A robot arm stands on a pedestal 500 mm high. Two equal pieces form its hollow trunk, and you design that piece; we need 1,600 a year.

Heights are from the floor. The trunk stands on a foot ring, 720 mm outside and 300 inside, whose top is at 20. It carries a plate 380 mm square whose underside is at 478. All of these are steel and centred on one upright axis. Anchor nuts, 30 mm across, sit on a 630 mm circle on the ring and must stay free.

The arm twists the trunk with up to 1,450 N m in normal work, and with about 7.4 kN m when it runs into its end stop. It reaches 1.4 m, and there the trunk's twist in normal work should show as less than 0.05 mm. The hall has coolant mist.

Stiffness decides here, not strength. For a square tube of 379 mm mean width and 6 mm wall, 1,450 N m gives 0.000026 rad over the height, or 0.04 mm at 1.4 m. A 3 mm wall would double that and miss the limit. At the stop's blow the shear is only about 5 MPa.

I cut the piece from S235 sheet by laser and bend it twice into a U. Two such halves close the box with two upright seams, where four flat plates would need four. The seams lie in the middle of flat sides, where they are easy to weld and grind flush.

The trunk tapers from 424 mm at the foot to 346 mm at the top. That leaves 17 mm of the top plate all round for its weld, and the lower corners stay inside the anchor nuts. The bends have 18 mm outside radius, so 12 mm inside, twice the thickness. A gap of 0.7 mm at the foot is left for the weld, measured at the outer face. The edge is cut square to the leaning sheet, so the gap narrows to 0.2 mm at the inner face, and to nothing inside the bends, where the trunk touches the ring.

CAD program (CadQuery, mm):

```python
"""Pedestal wall."""

import cadquery as cq

PEDESTAL_H = 500
FOOT_T = 20
TOP_T = 22
WALL_T, WALL_R, WALL_LOW, WALL_HIGH, WELD_GAP = 6, 18, 424, 346, 0.7


def make_pedestal_wall():
    """One of two bent halves of the tapered box; their seams are welded and ground flush."""
    low, high = FOOT_T + WELD_GAP, PEDESTAL_H - TOP_T
    front = [(s * width / 2, z) for s, width, z in ((-1, WALL_LOW, low), (1, WALL_LOW, low), (1, WALL_HIGH, high), (-1, WALL_HIGH, high))]
    side = cq.Workplane("YZ").polyline(front).close().extrude(WALL_LOW, both=True)
    block = (
        cq.Workplane("XZ")
        .polyline(front)
        .close()
        .extrude(WALL_LOW)
        .intersect(side)
        .edges("not(#Z or >Y)")
        .fillet(WALL_R)
    )
    skin = block.faces("not(<Z or >Z or >Y)").vals()
    wall = cq.Workplane(obj=skin[0].thicken(-WALL_T))
    for face in skin[1:]:
        wall = wall.union(cq.Workplane(obj=face.thicken(-WALL_T)))
    return wall


result = make_pedestal_wall()
```
